Behind each fertilizer spout of a transplanter, an open furrow about 30 mm wide and 45 mm deep has to be smeared shut before the granules wash out. The spout is a stainless tube of 22 mm outside diameter, leaning 7° with its foot to the rear; its end runs 39 mm below the mud's surface. The new part is carried by the back of this tube, with its upper edge 84 mm up the tube from that end. A planting claw passes close behind, so nothing may reach more than 70 mm behind the tube's axis. Allow 50 N of drag from roots and stubble at 1.5 m/s. Fertilizer and standing water attack everything here. Six rows make 12,000 pieces a year.

A trailing tongue does this job: mud slides under it and is pressed into the furrow, and roots slip off its slope. I fold it from 2 mm sheet of stainless 304, which stands the fertilizer and welds to the stainless spout.

It is 60 mm wide, twice the furrow. At 30 mm, as wide as the furrow, the tip would run in the open slot and find no mud to press. At 60 mm it takes 15 mm of each bank, 7 mm deep, and smears that over the furrow as a lid about 7 mm thick. The first leg, 25 mm long, lies flat on the tube for the weld. The second runs 60 mm and is bent away by 55°, so its tip drags about 7 mm under the surface and 62 mm behind the tube's axis, inside the limit. The tongue slopes 28° to the travel, and roots that slide along it press square to it: 50 N of drag can mean 50 / sin 28° = 107 N, up to 60 mm from the bend. On a strip 30 mm wide that would give 107 × 60 / 20 mm³ = 321 MPa, over the yield of about 210 MPa, and the tongue would bend up. At 60 mm wide the section is 40 mm³ and the stress 160 MPa, which holds. One laser-cut rectangle and one bend on a 3 mm inside radius make the whole piece.

CAD program (CadQuery, mm):

```python
"""Covering plate."""

import math
import cadquery as cq


def sin(degrees):
    return math.sin(math.radians(degrees))


def cos(degrees):
    return math.cos(math.radians(degrees))


def tan(degrees):
    return math.tan(math.radians(degrees))


OPENER_SHEET = 2


def make_covering_plate():
    """It trails behind the spout, reaches 15 over each bank, and smears the furrow shut. Drawn with x down the tube and z to the rear; the origin is the middle of its upper edge, 12 behind the tube's axis."""
    half = OPENER_SHEET / 2
    r = 1.5 * OPENER_SHEET
    x, z = 25 + 60 * cos(55), 60 * sin(55)
    inner = (25 - half * tan(55 / 2), half)
    outer = (25 + half * tan(55 / 2), -half)
    return (
        cq.Workplane("XZ")
        .polyline([
            (0, -half),
            outer,
            (x + half * sin(55), z - half * cos(55)),
            (x - half * sin(55), z + half * cos(55)),
            inner,
            (0, half),
        ])
        .close()
        .extrude(30, both=True)
        .edges(cq.selectors.NearestToPointSelector((inner[0], 0, inner[1])))
        .fillet(r)
        .edges(cq.selectors.NearestToPointSelector((outer[0], 0, outer[1])))
        .fillet(r + OPENER_SHEET)
    )


result = make_covering_plate()
```
